A blind motor hangs on this wall bracket, and its chain pulls it upward with 117 N. 100,000 a year, indoors.

Datum: the unit's centre line, bottom face and back face (mm).
- The unit's back has two lips at X ±14.3 to ±17, 1.8 thick, from Y 55 to 103.9. Ramps on their front faces thin them to 1 at the lower end. The channels behind them reach out to X ±19.1, are 4.6 deep and end at Y 103.9. Below Y 55 they are open to the back.
- A sprung pawl at Y 81, 11 wide and 2.2 thick, stands 1.6 out of the back. It is square on top and bevelled below.
- The installer pulls the unit down to tighten the chain: at least 25 of travel, in steps of 5 or less.
- It mounts on a wall behind, or on one at either side, with two 3.5 countersunk wood screws, heads 7 across.
- The unit is 42 wide. Up to 10 may show beside it; the unit's back may stand 7 off the wall.

The bracket must hook, ratchet and fit three wall positions in one cheap piece, so it is moulded in ABS.

Two hooks, 33 long, reach about 2.2 behind the lips. Windows under them let the mould form their undersides without slides. Ramps of 0.8 at their ends draw the unit in.

The rack has 13 notches at 4 pitch, centred on the plate. Eight are in reach, which gives 28 of travel; turned over, the bracket offers the same. That puts the side flange left or right, and it is why each notch is square on both sides. The square part is 1.5 deep. Below it the notch narrows, so each tooth has a wide root: about 18 MPa at 117 N over the pawl's 11.

The flange's holes lie 9.2 from the wall face, so a 7 mm screw head passes over the 5.5 thick plate. Ribs over a 1.8 skin keep the plate light.

CAD program (CadQuery, mm):

```python
"""Bracket. Z = 0 lies on the wall, Y = 0 between the screws."""

from math import radians, tan
import cadquery as cq

WIDTH = 42
DRAFT = 0.6  # degrees
SLOPE = tan(radians(DRAFT))
PLAY = 0.2  # between mouldings that slide
RIB = 1.2
PLATE_X = 14.5
LIP_X = 17
LIP_T = 1.8
BRACKET_L = 100
BRACKET_T = 5.5
BRACKET_SKIN = 1.8
WALL_HOLES, WALL_HOLE_D, WALL_HEAD_D, WALL_BOSS_D = 73, 3.8, 7, 9
RAIL_L, RAIL_T, RAIL_WINDOW_L, RAIL_WINDOW_X = 33, 1.6, 44, 11.8
ENTRY, ENTRY_L = 0.8, 3.5  # ramps on lips and rails draw the unit in, even while it stands off on its pawl
RACK_PITCH, RACK_TEETH, RACK_W, RACK_END_W, RACK_DEEP, RACK_FLOOR = 4, 13, 20, 13, 1.5, 0.6
GRID_XS = (-13, -4.4, 4.4, 13)
FLANGE_W, FLANGE_H, SIDE_HOLES = 7.5, 13, 69
SIDE_HOLE_Z = BRACKET_T + PLAY + WALL_HEAD_D / 2  # a wall screw's head passes over the ribs on its way into the flange
BACK_CORE = 3.2  # depth of the pockets in the wall's side
EJECTOR_D, EJECTOR_YS = 4, (25, -3, -27)
PAWL_T = 2.2


def slab(x0, x1, y0, y1, root, tip, draft=DRAFT):
    """A rib, pad or pocket that narrows from its root level to its tip level."""
    return (
        cq.Workplane("XY", origin=((x0 + x1) / 2, (y0 + y1) / 2, root))
        .rect(abs(x1 - x0), abs(y1 - y0))
        .extrude(tip - root, taper=draft)
    )


def post(d, root, tip):
    """A round boss or cored hole about Z, d across at its root."""
    return (
        cq.Workplane("XZ")
        .polyline([(0, root), (d / 2, root), (d / 2 - abs(tip - root) * SLOPE, tip), (0, tip)])
        .close()
        .revolve(360, (0, 0, 0), (0, 1, 0))
    )


def bar(points, plane, length):
    """A section drawn on a plane, pushed out equally to both sides."""
    return cq.Workplane(plane).polyline(points).close().extrude(length / 2, both=True)


def rail_window(side):
    """The opening from the wall's side through which the mould forms a rail's underside, with a ramp at each end."""
    head, end, reach = BRACKET_T + LIP_T + 2 * PLAY, RAIL_L / 2, RAIL_WINDOW_L / 2
    ramps = [(-end, head + ENTRY), (ENTRY_L - end, head), (end - ENTRY_L, head), (end, head + ENTRY)]
    return (
        slab(side * RAIL_WINDOW_X, side * (LIP_X + 0.35), -reach, reach, 0, head + ENTRY)
        .cut(bar(ramps, "YZ", WIDTH))
        .union(slab(side * RAIL_WINDOW_X, side * (WIDTH / 2 - BRACKET_SKIN), -reach, reach, 0, BACK_CORE))
    )


def side_holes(reach):
    """Screw holes across the flange, for a wall at the side."""
    return (
        cq.Workplane("YZ", origin=(-WIDTH / 2 - 2, 0, 0))
        .pushPoints([(s * SIDE_HOLES / 2, SIDE_HOLE_Z) for s in (-1, 1)])
        .circle(WALL_HOLE_D / 2)
        .extrude(-reach, taper=-DRAFT)
    )


def flange_pockets():
    """The flange is cored from the wall's side, less deep under its two screw seats."""
    outer, inner, end = BRACKET_SKIN - WIDTH / 2 - FLANGE_W, -WIDTH / 2 - BRACKET_SKIN, BRACKET_L / 2 - BRACKET_SKIN
    seat = 5.5
    pockets = slab(outer, inner + RIB, -end, end, 0, BACK_CORE)
    for a, b in ((0.2 - end, -SIDE_HOLES / 2 - seat), (seat - SIDE_HOLES / 2, SIDE_HOLES / 2 - seat), (SIDE_HOLES / 2 + seat, end - 0.2)):
        pockets = pockets.union(slab(outer + 0.1, inner - 0.1, a, b, 1, FLANGE_H - BRACKET_SKIN))
    return pockets


def rack_notch(width):
    """Square on both sides, so that the bracket holds either way up. Below the pawl's reach it narrows down to the skin, which cores the rack and leaves its teeth a wide root."""
    half, knee = PAWL_T / 2, BRACKET_T - RACK_DEEP
    side = [(half, BRACKET_T), (half - RACK_DEEP * SLOPE, knee), (RACK_FLOOR / 2, BRACKET_SKIN)]
    return bar([*side, *[(-y, z) for y, z in side[::-1]]], "YZ", width).intersect(
        slab(-width / 2, width / 2, -RACK_PITCH, RACK_PITCH, BRACKET_T, BRACKET_SKIN)
    )


half, end, field = WIDTH / 2, BRACKET_L / 2, RAIL_WINDOW_L / 2 + RIB
head, last = BRACKET_T + LIP_T + 2 * PLAY, (RACK_TEETH - 1) / 2 * RACK_PITCH

plan = cq.Sketch().rect(WIDTH + FLANGE_W, BRACKET_L).vertices(">X").fillet(2.5)
bracket = (
    cq.Workplane("XY", origin=(-FLANGE_W / 2, 0, 0))
    .placeSketch(plan)
    .extrude(FLANGE_H, taper=DRAFT)
    .cut(slab(-half - 0.3, WIDTH, -BRACKET_L, BRACKET_L, FLANGE_H, BRACKET_T))
)

# cells between the ribs
xs, ys = (-half, *GRID_XS, half - 1), (field, WALL_HOLES / 2, end - 1)
cells = cq.Workplane("XY")
for s in (-1, 1):
    for a, b in zip(xs, xs[1:]):
        for c, d in zip(ys, ys[1:]):
            cells = cells.union(slab(a + RIB / 2, b - RIB / 2, s * (c + RIB / 2), s * (d - RIB / 2), BRACKET_T, BRACKET_SKIN))
for s in (-1, 1):
    cells = cells.cut(post(WALL_BOSS_D + 0.6, 0, BRACKET_T).translate((0, s * WALL_HOLES / 2, 0)))
# the rack's two end notches lie out among the cells
rack_plan = (
    cq.Sketch()
    .rect(RACK_END_W + 2 * BRACKET_SKIN, 2 * last + PAWL_T + 2 * BRACKET_SKIN)
    .vertices()
    .fillet(2.5)
)
cells = cells.cut(cq.Workplane("XY").placeSketch(rack_plan).extrude(BRACKET_T, taper=DRAFT))
bracket = bracket.cut(cells)

for s in (-1, 1):
    bracket = bracket.cut(post(7.4, BRACKET_T, BRACKET_T - 1).translate((0, s * WALL_HOLES / 2, 0)))
bracket = (
    bracket.copyWorkplane(cq.Workplane("XY", origin=(0, 0, BRACKET_T - 1)))
    .pushPoints([(0, s * WALL_HOLES / 2) for s in (-1, 1)])
    .cskHole(WALL_HOLE_D, 7, 90)
)

for i in range(RACK_TEETH):  # rack
    width = RACK_END_W if i in (0, RACK_TEETH - 1) else RACK_W
    bracket = bracket.cut(rack_notch(width).translate((0, i * RACK_PITCH - last, 0)))

for s in (-1, 1):  # rails, each over a window
    rail = (
        cq.Workplane("XY", origin=(s * (PLATE_X + 0.3 + LIP_X + 0.3 + RAIL_T) / 2, 0, head))
        .rect(LIP_X + RAIL_T - PLATE_X, RAIL_L - 0.1)
        .extrude(LIP_T)
        .edges("|Z and <X" if s > 0 else "|Z and >X")
        .chamfer(1)
    )
    bracket = (
        bracket.union(slab(s * LIP_X, s * (LIP_X + 0.35 + RAIL_T), -RAIL_L / 2, RAIL_L / 2, BRACKET_T, head))
        .union(rail)
        .cut(rail_window(s))
    )

# flange, with two screw seats
bracket = bracket.cut(flange_pockets())
for s in (-1, 1):
    seat = (
        cq.Workplane("XY", origin=(-half, s * SIDE_HOLES / 2, FLANGE_H))
        .polyline([(0.3, -4.6), (0.3, 4.6), (-1.4, 4.6), (-3.8, 2.2), (-3.8, -2.2), (-1.4, -4.6)])
        .close()
        .extrude(BRACKET_T - FLANGE_H, taper=DRAFT)
    )
    bracket = bracket.cut(seat)
bracket = bracket.cut(side_holes(FLANGE_W))
ejector_marks = (  # where the ejector pins bear
    cq.Workplane("XY", origin=(-half - FLANGE_W / 2, 0, FLANGE_H))
    .pushPoints([(0, y) for y in EJECTOR_YS])
    .circle(EJECTOR_D / 2)
    .extrude(-0.15)
)

result = bracket.cut(ejector_marks)
```
